Two round copper plates distribute a drone's battery current, up to 25.2 V and 260 A. This part keeps the upper plate, plus, away from the lower one, minus.

Datum: the plates' common axis, on the lower plate's top; mm.
- The upper plate is 1.5 thick. Its opening is 16.4 square, with the corner at -x, +y cut by 4; it must go on one way only.
- Below, two holes 3.4 wide and 3 deep, at (0, 5) and (4, -5), begin 0.2 under the datum.
- A cover above has 3 mm pegs, 2.5 long, at the same two places.
- Two 3 mm bolts run through the stack at (±4, 0).
- Screw heads stand 3.75 high on the lower plate, and nuts hang 2 below the upper one, the tips of their screws 2.5. At least 4 of air must stay between them. They begin at radius 21.

Twelve a year.

The height follows from the air gap: 3.75 for the heads, 2.5 for the nuts with their screw tips and 4 of air make 10.25 mm. I take 11 mm, which leaves 4.75 mm of air.

PA12 insulates, and sintering forms block, key and pegs in one piece without tooling. The block is 26 mm square with 6 mm corner radii. It reaches 16 mm from the axis and so stays clear of the terminals.

On top stands a key 16 mm square, with one corner cut by 4 mm, so the upper plate, nuts down, drops on one way only. Upside down it fits too, because the cut is symmetrical about the diagonal: the need of one way only is missed. The nuts on top give the mistake away but don't prevent it. In key and opening alike, the cut must become 8 mm long along y and stay 4 mm along x; an upturned plate then catches on the key by about 1 mm, even with all the play taken up. The key ends 0.2 mm below the plate's face; the clamping force therefore goes through the copper and not through the key.

Two pegs underneath, 3 mm in diameter and 2.5 mm long, enter the holes below. They aren't symmetrical, so the block can't be turned round either. Matching holes in the top take the cover's pegs, and two 3.4 mm holes pass the bolts.

CAD program (build123d, mm):

```python
"""Bus insulator."""

from build123d import *

M3_CLEAR = 3.4
PEG_D, PEG_H = 3, 2.5  # locates the block in the holes of the part below
LEAD_IN = 0.5
GAP = 0.2  # how far the key ends below the plate's face
BUS_T = 1.5
BUS_KEY = 16
BUS_BOLT_X = 4
BUS_BLOCK = 26
BUS_GAP = 11
BUS_KEY_CLIP = 4
BUS_PEG_Y = 5
HIGH = (Align.CENTER, Align.CENTER, Align.MAX)
BUS_BOLT_SPOTS = [(BUS_BOLT_X, 0), (-BUS_BOLT_X, 0)]
BUS_PEG_SPOTS = [(0, BUS_PEG_Y), (BUS_BOLT_X, -BUS_PEG_Y)]  # they fit one way only


def outline_on(plane, points, radius=0):
    with BuildSketch(plane) as outline:
        Polygon(*points, align=None)
        if radius:
            fillet(outline.vertices(), radius)
    return outline.sketch


def peg(height=PEG_H):
    """Hangs from z = 0, with a lead-in."""
    with BuildPart() as pin:
        Cylinder(PEG_D / 2, height, align=HIGH)
        chamfer(pin.edges().sort_by(Axis.Z)[0], LEAD_IN)
    return pin.part


def bus_key(play, radius):
    """A square with one corner clipped, so that a plate with its nuts down goes on one way only."""
    half = BUS_KEY / 2 + play
    return outline_on(Plane.XY, [(half, half), (BUS_KEY_CLIP - half, half), (-half, half - BUS_KEY_CLIP), (-half, -half), (half, -half)], radius)


height = BUS_GAP

top = height + BUS_T - GAP
with BuildPart() as block:
    with BuildSketch():
        RectangleRounded(BUS_BLOCK, BUS_BLOCK, 6)
    extrude(amount=height)
    extrude(bus_key(0, 1.5), top)
    chamfer(block.faces().sort_by(Axis.Z)[-1].edges(), LEAD_IN)
    with Locations(*BUS_PEG_SPOTS):
        add(peg())
    with Locations(*[(x, y, top) for x, y in BUS_PEG_SPOTS]):
        Hole(M3_CLEAR / 2, PEG_H + LEAD_IN)
    with Locations(*BUS_BOLT_SPOTS):
        Hole(M3_CLEAR / 2)

result = block.part
```
